Bolted to a loom's vertical side frame indoors, this support carries one end of the warp beam by its 80 mm journal; 600 are needed a year. In millimetres forward and up from the beam axis, the frame has M12 screws at (−221,−133), (−221,−86), (−150,−133), (−150,−86), (0,−133) and (0,−78), an M10 at (78,−1) and 10 mm dowels at (−150,−115) and (0,−115); a half liner, 100 mm outside and 80 mm bore, lies 4 to 36 mm off the frame, with M6 screws at radius 58 and −73, −5 and 63 degrees; the clamp's 16 mm pin is at (−6,72.5), its face 22 mm off, and an 18 mm latch hole at (−331,−67). The journal rolls in from 300 mm behind, may land with 15 kN, and must stay by weight, yet a 50 kg empty beam rolls out under 150 N; warp pulls 3 kN forward, the clamp 2 kN up.

A beam dropped on an overhanging track calls for a tough material, so I use ductile iron. Sand casting gives the ribbed shape from a resin pattern, which 600 a year pays for.

The track lies 39 mm below the axis. The journal drops 1 mm into the liner, and an empty beam climbs out with 490 × 8.9 / 39 = 112 N.

A 16 mm rail and a 9 mm rim, both 40 mm wide, act as flanges to a 12 mm web. The seat is a 32 mm deep bore in a 15 mm ring, with a 4 mm shoulder behind the liner. The shoulder is relieved beside the track so that the journal does not roll on it.

All pockets open away from the frame, with 2 degrees of draft, so the mould needs no core. The back is one milled plane. The dowel holes are reamed from it, since 13.5 mm screw holes leave play. The screw at (0,−78) gets a spot face, because its washer would otherwise ride on the ring's fillet.

The part in build123d (millimetres):

```python
"""Support. The casting as machined."""

from math import cos, radians, sin
from build123d import *

THICK, WEB, PAD = 40, 12, 20  # heights of the rim, the web, and the ribs and pads
RIM, RAIL, RIB = 9, 16, 9  # walls
DRAFT, POCKET_DRAFT = 1, 2
EDGE_R, ROOT_R, CORNER_R = 1, 2.5, 4.5  # cast edges, roots of walls, corners of pockets
STOCK = 3  # for machining the back, track, seat and lug
JOURNAL_D = 80  # the beam's end, which rolls along the rail into a half liner in the seat
DIP = 1  # the journal drops so far from the track into the liner, where its weight keeps it
RAIL_Y, TAIL_Y, BASE_Y = DIP - JOURNAL_D / 2, -120, -162
TAIL_X, STEP_X, END_R = -360, -254, 8
HOOK_CORNERS = [(38, BASE_Y, 42), (110, -56, 25), (106, 32, 40)]  # x, y, radius
TIP_ANGLE, TIP_REACH, TIP_R = 74, 122, 28
SEAT_D, OPENING_D, SHOULDER = 100, 83, 4  # the seat is ISO 286 H8
RELIEF_RUN, RELIEF_R = 24, 11  # the opening runs out under the track, to keep the journal off the shoulder
RING_R, FACE_R, FACE_Z = 65, 67, 36
FOOT_X, FOOT_RUN = -33, 7  # where the ring's wall rises to the rail's
RAMP_ANGLE, RAMP_FROM, RAMP_TO = 210, 68, 114
LUG_AT, LUG_D, LUG_Z, LUG_ROOT_R, LUG_BEVEL = (-6, 72.5), 39, 22, 2, 0.7
PIVOT_D = 16  # H8, for the pin of the clamp
NECK_CORNERS, NECK_Z, NECK_R = [(-4, 90, 0), (-4, 39.5, 8), (42, 39.5, 0), (42, 87, 0)], 19, 4
TAIL_AT, TAIL_BOSS_D, TAIL_HOLE_D = (-331, -67), 44, 18
CROSS_RIB_X, LONG_RIB_Y, RIB_CORNER_R = -253, -105.5, 4
HOOK_RIB_ANGLE, HOOK_RIB_LENGTH = -45, 67
MID_PAD_X, MID_PAD_NOTCH = (-177, -135), (-144, -78)
CRADLE_PAD_X = (-26, 18)
HOOK_PAD_Y, HOOK_PAD_REACH = (-18, 10), 103
BOLT_D, HOOK_BOLT_D = 13.5, 12  # ISO 273: M12 medium, M10 coarse
DOWEL_D = 10  # H7, for a hardened ISO 8734 pin under the cradle and a diamond pin in the middle pad
WEB_X, MID_X = -221, -150
UPPER_Y, DOWEL_Y, LOWER_Y = -86, -115, -133
SPOT_AT, SPOT_D, SPOT_Z = (0, -78), 32, 18.5
HOOK_BOLT_AT = (78, -1)
BOLTS = [(WEB_X, LOWER_Y), (WEB_X, UPPER_Y), (MID_X, UPPER_Y), (MID_X, LOWER_Y), (0, LOWER_Y), SPOT_AT]
DOWELS = [(MID_X, DOWEL_Y), (0, DOWEL_Y)]
SCREW_D, SCREW_PITCH = 6, 1  # ISO 261 M6, for the liner's flange
SCREW_R, SCREW_MIDDLE, SCREW_STEP = 58, -5, 68
THREAD_DEPTH, CORE_DEPTH = 12, 16
LEAD_IN, DOWEL_LEAD_IN = 0.5, 1  # chamfers of the seat and pivot, and of the dowel holes
VENTS, VENT_D, VENT_DEPTH = [(-223, -78), (-61, -76), (-61, -132), (38, -98)], 9, 0.3  # prints of the pattern's vents


def polar(radius, angle):
    return radius * cos(radians(angle)), radius * sin(radians(angle))


SCREWS = [polar(SCREW_R, SCREW_MIDDLE + i * SCREW_STEP) for i in (-1, 0, 1)]


def rounded(*corners):
    """A polygon from corners (x, y, radius)."""
    with BuildSketch() as shape:
        Polygon(*[corner[:2] for corner in corners], align=None)
        for x, y, radius in corners:
            if radius:
                fillet(shape.vertices().sort_by_distance((x, y, 0))[0], radius)
    return shape.sketch


def band(xs, ys):
    """The corners of a rectangle between two x and two y."""
    return [(xs[0], ys[0]), (xs[1], ys[0]), (xs[1], ys[1]), (xs[0], ys[1])]


def sharp(builder):
    """The vertices at which an outline has a kink."""
    edges = builder.wire().order_edges()
    kinks = [b @ 0 for a, b in zip(edges, edges[1:] + edges[:1]) if (a % 1).get_angle(b % 0) > 5]
    return [builder.vertices().sort_by_distance(kink)[0] for kink in kinks]


def level(builder, z):
    """The edges that lie at one height."""
    return builder.edges().filter_by(Plane.XY).filter_by_position(Axis.Z, z - 0.01, z + 0.01)


def drafted(sketch, top, bottom, angle, edge_r=0):
    """A prism that has the sketch's size at its top and widens downward by the angle."""
    with BuildPart() as prism:
        with BuildSketch(Plane.XY.offset(bottom)):
            add(sketch)
        extrude(amount=top - bottom)
        draft(prism.faces().filter_by(Plane.XY, reverse=True), Plane.XY.offset(top), angle)
        if edge_r:
            fillet(level(prism, top), edge_r)
    return prism.part


def make_casting():
    """The raw casting, parted at its back."""
    outline = rounded((0, 0, 0), (0, RAIL_Y + STOCK, 0), (TAIL_X, RAIL_Y + STOCK, END_R + STOCK),
                      (TAIL_X, TAIL_Y, END_R), (STEP_X, TAIL_Y, END_R), (STEP_X, BASE_Y, END_R), *HOOK_CORNERS,
                      (*polar(TIP_REACH, TIP_ANGLE), TIP_R))

    with BuildSketch() as pocket:
        add(outline)
        offset(amount=-RIM)
        Circle(RING_R, mode=Mode.SUBTRACT)
        Polygon((TAIL_X, 0), (TAIL_X, RAIL_Y - RAIL), (FOOT_X - FOOT_RUN, RAIL_Y - RAIL), (FOOT_X, -RING_R),
                (0, -RING_R), (0, 0), align=None, mode=Mode.SUBTRACT)
        with Locations(TAIL_AT):
            Circle(TAIL_BOSS_D / 2, mode=Mode.SUBTRACT)
            Rectangle(TAIL_BOSS_D, RAIL, align=(Align.CENTER, Align.MIN), mode=Mode.SUBTRACT)
        fillet(sharp(pocket), CORNER_R)

    in_rail, in_tail, in_rim = RAIL_Y - 2, TAIL_Y - 2, BASE_Y + 2  # ribs and pads end inside the walls
    with BuildSketch() as ribs:
        Polygon(band((CROSS_RIB_X - RIB / 2, CROSS_RIB_X + RIB / 2), (in_tail, in_rail)), align=None)
        Polygon(band((CROSS_RIB_X, 0), (LONG_RIB_Y - RIB / 2, LONG_RIB_Y + RIB / 2)), align=None)
        Polygon(band(MID_PAD_X, (in_rim, MID_PAD_NOTCH[1])), align=None)
        Polygon(band((MID_PAD_X[0], MID_PAD_NOTCH[0]), (in_rim, in_rail)), align=None)
        Polygon(band(CRADLE_PAD_X, (in_rim, in_rail)), align=None)
        fillet(ribs.vertices(), RIB_CORNER_R)
        Polygon(band((SEAT_D / 2, HOOK_PAD_REACH), HOOK_PAD_Y), align=None)
        with PolarLocations(SEAT_D / 2, 1, HOOK_RIB_ANGLE):
            Rectangle(HOOK_RIB_LENGTH, RIB, align=(Align.MIN, Align.CENTER))

    with BuildPart() as casting:
        # body, and the low neck that carries the lug
        add(drafted(outline, THICK, -STOCK, DRAFT))
        add(drafted(rounded(*NECK_CORNERS), NECK_Z, -STOCK, DRAFT))
        fillet(level(casting, NECK_Z).filter_by(Edge.is_interior), NECK_R)

        # pocket with its ribs and bolt pads
        add(drafted(pocket.sketch, THICK, WEB, -POCKET_DRAFT), mode=Mode.SUBTRACT)
        for rib in ribs.faces():
            add(drafted(rib, PAD, WEB, POCKET_DRAFT, EDGE_R))
        fillet(casting.edges().filter_by(Edge.is_interior).filter_by(
            lambda edge: pocket.face().is_inside((edge.center().X, edge.center().Y))), ROOT_R)
        fillet(level(casting, THICK), EDGE_R)

        # lug, with a cast bevel that outlasts its facing
        with BuildSketch(Plane.XY.offset(-STOCK)), Locations(LUG_AT):
            Circle(LUG_D / 2)
        extrude(amount=STOCK + LUG_Z - LUG_BEVEL, taper=DRAFT)
        fillet(casting.edges(Select.NEW).filter_by(Edge.is_interior), LUG_ROOT_R)
        extrude(casting.faces().sort_by_distance((*LUG_AT, LUG_Z))[0], LUG_BEVEL + STOCK, taper=45)

        # stepped cradle, cast small by its stock
        with BuildPart(mode=Mode.SUBTRACT) as cradle:
            for diameter, top, floor in ((SEAT_D, THICK, SHOULDER + STOCK), (OPENING_D, SHOULDER + STOCK, -STOCK)):
                with BuildSketch(Plane.XY.offset(top)):
                    Circle(diameter / 2 - STOCK)
                extrude(amount=floor - top, taper=DRAFT)
            fillet(level(cradle, SHOULDER + STOCK).sort_by(SortBy.LENGTH)[-1], ROOT_R)
        with Locations([(x, y, WEB) for x, y in VENTS]):
            Cylinder(VENT_D / 2, 2 * VENT_DEPTH, mode=Mode.SUBTRACT)
    return casting.part


upward = (Align.CENTER, Align.CENTER, Align.MIN)
with BuildPart() as support:
    add(make_casting())
    split(bisect_by=Plane.XY)  # one flat mounting face
    with BuildSketch():  # the rail's track is milled square, and the shoulder relieved beside it
        Polygon(band((TAIL_X - STOCK, 0), (RAIL_Y, 0)), align=None)
        with Locations((-RELIEF_RUN / 2, RELIEF_R - OPENING_D / 2)):
            SlotCenterToCenter(RELIEF_RUN, 2 * RELIEF_R)
    extrude(amount=THICK, mode=Mode.SUBTRACT)

    # opening, cradle face, lug face and spot face; then the ramp and the seat
    for at, diameter, floor in (((0, 0), OPENING_D, 0), ((0, 0), 2 * FACE_R, FACE_Z),
                                (LUG_AT, LUG_D, LUG_Z), (SPOT_AT, SPOT_D, SPOT_Z)):
        with Locations((*at, floor)):
            Cylinder(diameter / 2, THICK, align=upward, mode=Mode.SUBTRACT)
    with BuildSketch(Plane.XZ.rotated((0, 0, RAMP_ANGLE))):
        Polygon((0, FACE_Z), (RAMP_FROM, FACE_Z), (RAMP_TO, THICK), (0, THICK), align=None)
    extrude(amount=RING_R, both=True, mode=Mode.SUBTRACT)
    with Locations((0, 0, FACE_Z)):
        CounterSinkHole(SEAT_D / 2, SEAT_D / 2 + LEAD_IN, FACE_Z - SHOULDER, counter_sink_angle=90)

    for places, diameter in ((BOLTS, BOLT_D), ([HOOK_BOLT_AT], HOOK_BOLT_D), ([TAIL_AT], TAIL_HOLE_D)):
        with Locations(places):
            Hole(diameter / 2)  # the tail and hook holes go through like the others
    with Locations([Plane((x, y, 0), z_dir=(0, 0, -1)) for x, y in DOWELS]):  # the pins enter from the back
        CounterSinkHole(DOWEL_D / 2, DOWEL_D / 2 + DOWEL_LEAD_IN, counter_sink_angle=90)
    with Locations((*LUG_AT, LUG_Z)):
        CounterSinkHole(PIVOT_D / 2, PIVOT_D / 2 + LEAD_IN, counter_sink_angle=90)
    with Locations([(x, y, FACE_Z) for x, y in SCREWS]):
        CounterBoreHole((SCREW_D - SCREW_PITCH) / 2, SCREW_D / 2, THREAD_DEPTH, CORE_DEPTH)

result = support.part
```
